This cover closes the tail of an indoor self-driving cart and holds its two tail lights. Ten are needed a year, and there is little money for tooling.

Datum: middle of the cart's width, at deck height, on the line of the tower's rear posts; y points outward, z up.
- The deck ends at y = 22. The cover's top must lie flush with it.
- A beam lies below, its top at z = -4 and its edge at y = 40. It has M4 threads at x = ±80 and ±225, y = 32.
- Side plates have inner faces at x = ±271 and end at y = 55. The cover should meet their ends.
- Two lenses, 123.4 x 31.4 mm with 8.7 mm corners, show at x = ±196, z = -41. Each has a 4 mm rim to be bonded behind the cover.
- Stay within y = 140 and above z = -100.
- Expect light knocks from trolleys.

Ten covers a year can't pay for an injection mould, so I vacuum form ABS over a simple mould and mill the edges and openings. The skin is 4 mm thick, which also brings its top flush with the deck when it lies on the beam.

The front wall is bowed to a radius of 560 mm at its lower edge. That carries it from y = 55 at the side plates to 125 in the middle, inside the limit. It is 88 mm high and leans 3 degrees, wider at the bottom, so it releases from the mould. The upper edge is rounded to 7 mm.

The cover is 541 mm wide, which leaves 0.5 mm at each side plate. Four countersunk holes take M4 screws flush with the top. The lens openings are 124 x 32 mm, giving 0.3 mm of play all round. They leave 12.5 mm of skin at each end, enough for the 4 mm bonding rim.

The part in CadQuery (millimetres):

```python
"""Rear fascia."""

import math
import cadquery as cq

BOTH = (-1, 1)
CLEAR = {3: 3.4, 4: 4.5, 5: 5.5, 6: 6.6, 8: 9}
POST_Y = 400
DECK_Z = 320
BASE_X = 275
SKIRT_T = 4
INNER_X = BASE_X - SKIRT_T
DECK_END = 422
SEAM = 0.5
BEAM_FASCIA_HOLES = [(x, 32) for x in (-225, -80, 80, 225)]
FASCIA_TIP, FASCIA_R, FASCIA_H, FASCIA_T, FASCIA_EDGE, FASCIA_DRAFT = 525, 560, 88, 4, 7, 3
FASCIA_CENTRE = FASCIA_TIP - FASCIA_R - POST_Y  # y of the bow's centre, from the datum
LENS_X, LENS_Z, LENS_W, LENS_H, LENS_CORNER = 196, 279, 124, 32, 9


def sunk(body, points, d):
    """Countersunk holes for ISO 10642 screws."""
    top = body.faces(">Z").workplane(origin=(0, 0, 0))
    return top.pushPoints(points).cskHole(CLEAR[d], 2 * 1.12 * d, 90)


def fascia_mass(inset, spread=36):
    """All that lies inside the fascia's skin, less inset. The origin is on the line of the posts at deck height, +y outward."""
    lean = math.tan(math.radians(FASCIA_DRAFT))
    r = lambda z: FASCIA_R - (FASCIA_H + z) * lean - inset
    low, near = -FASCIA_H - 20, -FASCIA_CENTRE - 10
    start = math.radians(90 - spread)
    plane = cq.Plane(
        origin=(0, FASCIA_CENTRE, 0),
        xDir=(math.cos(start), math.sin(start), 0),
        normal=(math.sin(start), -math.cos(start), 0),
    )
    section = (
        cq.Sketch()
        .polygon([(near, low), (r(low), low), (r(-inset), -inset), (near, -inset), (near, low)])
        .vertices(cq.selectors.NearestToPointSelector((r(-inset), -inset, 0)))
        .fillet(max(FASCIA_EDGE - inset, 1))
        .reset()
    )
    return cq.Workplane(plane).placeSketch(section).revolve(2 * spread, (0, 0, 0), (0, 1, 0))


def fascia_shell():
    bounds = (
        cq.Workplane("XY")
        .box(2 * (INNER_X - SEAM), FASCIA_R, 2 * FASCIA_H, centered=(True, False, False))
        .translate((0, DECK_END + SEAM - POST_Y, -FASCIA_H))
    )
    shell = fascia_mass(0).cut(fascia_mass(FASCIA_T, 38)).intersect(bounds)
    return sunk(shell, BEAM_FASCIA_HOLES, 4)


def lens_opening(x):
    return (
        cq.Workplane("XZ")
        .center(x, LENS_Z - DECK_Z)
        .rect(LENS_W, LENS_H)
        .extrude(-FASCIA_R)
        .edges("|Y")
        .fillet(LENS_CORNER)
    )


fascia = fascia_shell()
for s in BOTH:
    fascia = fascia.cut(lens_opening(s * LENS_X))

result = fascia
```
